- Frames a heated tube block on a shaking stage: it seats the lid and catches spills.
- Datum: heating plate's top face and centre; +y is the rear.
- Plate: M3 threads at (±49, ±30); an O-ring on a 109 × 79 path stands 0.45 proud.
- Block: foot 82 × 72 on the plate; from z 6 up it is 113 × 78.
- Lid: 129 × 86 at its rim, seated at z 11.5, lifted by finger and thumb at front and back.
- Three spring clips press the lid forward and left: lid faces at x 63.7, and at y 42.2 with x ±41. Clip feet are 4 × 23 × 0.5, centred 0.4 inside those faces, tops at z 9; above them each clip is 11 wide and reaches 6.7 outward. They are held with 2.2 mm tapping screws 18 apart. The clips push an entering lid up to 1.3 off its seat's line.
- Fixed kerb below: 139.6 × 94.6 outside, centred 1 behind the middle of the plate's circle, top z 3, tray floor z -3. The stage circles by 1 mm; spills must fall outside the kerb.
- 100 °C, water, ethanol.

One moulding can be gutter, lid seat and clip holder together. PBT with 30% glass stands the heat of the plate and the wiping.

A 2 mm floor presses on the O-ring, with a window for the block's foot. Floor and plate so make a closed well. The screws lie inside the seal, so their holes can't leak to the outside.

The lid's nest is 130.5 × 89 at its ledge, with the play on the two sides where the clips push. A lead-in 6 deep reaches 2 mm beyond the lid, more than the 1.3 it can be off. The clip pockets are closed below and drain into the well.

Outside, a hollow collar rises to z 21.5 and stands over the kerb without touching it. The flange at its foot ends beyond the kerb, so drips land in the tray. Notches at front and back let fingers reach the lid. The collar is cored from below to leave 2 mm walls. Only outside the right-hand clip's pocket is there no room for a core: the wall there is up to 3.6 thick and may show a sink mark.

The model, in CadQuery:

```python
"""Surround. The heating plate's top face lies at z = 124, its centre at x = y = 0."""

from math import atan2, degrees, radians, tan
import cadquery as cq

DRAFT = 1
CARRIER_Z, CARRIER_T = 93, 9
SPACER = (11, 13)
PLATE_T = 9
PLATE_Z = CARRIER_Z + CARRIER_T + SPACER[1]
SURROUND_SCREWS = [(x, y) for x in (-49, 49) for y in (-30, 30)]
BLOCK_Z, BLOCK = PLATE_Z + PLATE_T, (113, 78)
BLOCK_FOOT = (82, 72)
THIN, FLANGE_Z, FLANGE_T, LEDGE_Z, RIM_Z, NOTCH = 2, 123, 2.5, 135.5, 145.5, 42
LID = (129, 86)
NEST_PLAY, NEST_LEAD = (1.5, 3), (2, 6)  # play on the two sides where the clips press; width and depth of the lead-in opposite them
CLIP_T = 0.5
CLIP_W = 11
CLIP_Z = 133
CLIP_X = 41
CLIP_FOOT, CLIP_FOOT_X, CLIP_NICHE = (4, 23), -0.4, 7.4
CLIP_HOLES = [(CLIP_FOOT_X, y) for y in (-9, 9)]
CLIPS = [cq.Location((LID[0] / 2 - 0.8, 0, CLIP_Z))] + [
    cq.Location((x, LID[1] / 2 - 0.8, CLIP_Z), (0, 0, 1), 90) for x in (-CLIP_X, CLIP_X)
]


def bowed(half, ends, bow, corner, inset=0):
    """An outline with straight sides and a bowed front and back."""
    front, back = ends
    outline = (
        cq.Workplane("XY")
        .moveTo(-half, front + bow)
        .threePointArc((0, front), (half, front + bow))
        .lineTo(half, back - bow)
        .threePointArc((0, back), (-half, back - bow))
        .close()
        .val()
    )
    outline = outline.fillet2D(corner, outline.Vertices())
    if inset:
        outline = outline.offset2D(-inset)[0]
    return cq.Sketch().face(outline)


def drafted(outline, z, height, angle=DRAFT):
    """Extrudes from z, downward if the height is negative, and narrows on the way."""
    return cq.Workplane("XY", origin=(0, 0, z)).placeSketch(outline).extrude(height, taper=angle)


def rounded(size, r):
    return cq.Sketch().rect(*size).vertices().fillet(r)


def peg(d, z0, z1, angle=DRAFT):
    """A round boss or core pin, d across at z1, that widens toward z0."""
    height = abs(z1 - z0)
    return cq.Solid.makeCone(
        d / 2 + height * tan(radians(angle)),
        d / 2,
        height,
        cq.Vector(0, 0, z0),
        cq.Vector(0, 0, 1 if z1 > z0 else -1),
    )


def cut_clip_holes(part, pin):
    for clip in CLIPS:
        for x, y in CLIP_HOLES:
            part = part.cut(pin.moved(clip * cq.Location((x, y, 0))))
    return part


def collar(inset):
    """The surround's raised wall, with a finger notch in front and behind."""
    top = NOTCH / 2 + inset + 0.5
    foot = top - 15 * tan(radians(2))
    notch = (
        cq.Workplane("XZ", origin=(0, 0, LEDGE_Z - inset))
        .polyline([(-foot, 0), (foot, 0), (top, 15), (-top, 15)])
        .close()
        .extrude(70, both=True)
    )
    p = (
        drafted(bowed(75, (-57.5, 59.5), 7, 6, inset), FLANGE_Z, RIM_Z - inset - FLANGE_Z, 2)
        .cut(notch)
        .edges("|Y")
        .filter(lambda e: abs(e.Center().x) < NOTCH and e.Center().z > RIM_Z - inset - 0.1)
        .fillet(5 - inset)
    )
    if not inset:
        p = p.faces(">Z").edges().filter(lambda e: abs(e.Center().x) > NOTCH).fillet(1.2)
    return p


def nest(wall=0):
    """The lid's seat with its lead-in, the well round the block, and for each clip a closed pocket that drains into the well."""
    def pit(size, r, at, floor):
        flare = 2 * wall + 2 * (RIM_Z - floor) * tan(radians(DRAFT))
        outline = rounded([v + flare for v in size], r + wall)
        return drafted(outline, RIM_Z, -(RIM_Z - floor + wall)).translate((at[0], at[1], 0))

    lead, depth = NEST_LEAD
    p = (
        pit([v + play for v, play in zip(LID, NEST_PLAY)], 1, [play / 2 for play in NEST_PLAY], LEDGE_Z)
        .union(drafted(rounded([v + 2 * (lead + wall) for v in LID], 1 + lead + wall), RIM_Z, -depth, degrees(atan2(lead, depth))))
        .union(pit([v + 1 for v in BLOCK], 0.8, (0, 0), BLOCK_Z + THIN))
    )
    niche = pit((CLIP_NICHE, CLIP_W + 1.2), 0.6, (CLIP_NICHE / 2, 0), CLIP_Z - CLIP_T)
    foot = pit((10, CLIP_FOOT[1] + 1), 0.6, (CLIP_FOOT_X - 2.7, 0), CLIP_Z - CLIP_T)
    for clip in CLIPS:
        at = cq.Location((0, 0, -CLIP_Z)) * clip
        p = p.union(niche.val().moved(at)).union(foot.val().moved(at))
    return p


def surround_room():
    return cut_clip_holes(collar(THIN).cut(nest(THIN)), peg(4.4, -1, BLOCK_Z + 0.5 - CLIP_Z, 0.5))


def surround_windows():
    """Openings for the block's foot and the screws, all inside the seal."""
    p = drafted(rounded([v + 1.2 for v in BLOCK_FOOT], 0.3), BLOCK_Z + THIN, -THIN)
    for x, y in SURROUND_SCREWS:
        p = p.union(peg(3.4, BLOCK_Z + THIN, BLOCK_Z).moved(cq.Location((x, y, 0))))
    return p


def make_surround():
    p = (
        drafted(bowed(78, (-61.5, 63.5), 8.5, 7), FLANGE_Z, FLANGE_T, 2)
        .faces(">Z")
        .edges()
        .fillet(1)
        .union(collar(0))
        .cut(surround_room())
        .cut(nest())
        .cut(surround_windows())
    )
    return cut_clip_holes(p, peg(1.8, 0, -7.2, 0.5))


result = make_surround()
```
